A plastic motor cover closes onto a machined iron rim, and this seal goes between them to keep out dust and splashes (IP54).

The rim is an upright oval, 137 mm wide and 173 mm tall, with round ends. Its opening is 116 mm wide and 152 mm tall, widened in the middle by a 120 mm round bore. The cover's wall is 3 mm thick and follows the rim's outer edge.

Six collars on the cover, 6 mm across, stop it 1.4 mm from the rim. From the oval's centre they stand at 64 mm to either side, 18 mm up and down, and at 82 mm straight up and down. Their M3 screws are turned to only 0.1 N m. Fitters open the cover for service and refit the same seal. 900 a year.

With M3 screws at 0.1 N m and a thin plastic wall, the seal has to give way easily. Solid rubber would push the cover out between its screws. I choose closed-cell foam, 2 mm thick, which the collars let down to 1.4 mm, a squeeze of 30 percent.

The outline follows the rim, 137 by 173 mm. The inner edge is an oval 118 mm wide, so the band is 9.5 mm broad. That leaves 2 mm of foam inside each collar and 1.5 mm outside it. In the middle the band hangs 1 mm over the 120 mm bore, which does no harm.

Six 6 mm holes fit round the collars, hold the gasket in place while the cover goes on, and keep foam out of the screws' clamping path. It is laser cut from sheet and needs no tool.

The model, in FreeCAD:

```python
"""Cover gasket."""

import FreeCAD as App
import Part
from FreeCAD import Vector

POD_R = 68.5
POD_RISE = 18
SEAT_D = 120
COVER_GASKET_T = 2
COVER_STOP_D = 6
COVER_SCREW_R = 64
COVER_SCREWS = [(x * COVER_SCREW_R, z * POD_RISE) for x in (-1, 1) for z in (-1, 1)] + [(0, z * (POD_RISE + COVER_SCREW_R)) for z in (-1, 1)]


def slot(rise, r, height):
    """Upright slot with its end centres at y = -rise and y = rise."""
    a = Vector(r, -rise, 0)
    b = Vector(r, rise, 0)
    c = Vector(-r, rise, 0)
    d = Vector(-r, -rise, 0)
    wire = Part.Wire([
        Part.LineSegment(a, b).toShape(),
        Part.Arc(b, Vector(0, rise + r, 0), c).toShape(),
        Part.LineSegment(c, d).toShape(),
        Part.Arc(d, Vector(0, -rise - r, 0), a).toShape(),
    ])
    return Part.Face(wire).extrude(Vector(0, 0, height))


gasket = slot(POD_RISE, POD_R, COVER_GASKET_T)
gasket = gasket.cut(slot(POD_RISE, (SEAT_D - 2) / 2, COVER_GASKET_T))
for x, y in COVER_SCREWS:
    gasket = gasket.cut(Part.makeCylinder(COVER_STOP_D / 2, COVER_GASKET_T, Vector(x, y, 0)))

result = gasket
Part.show(result)
```
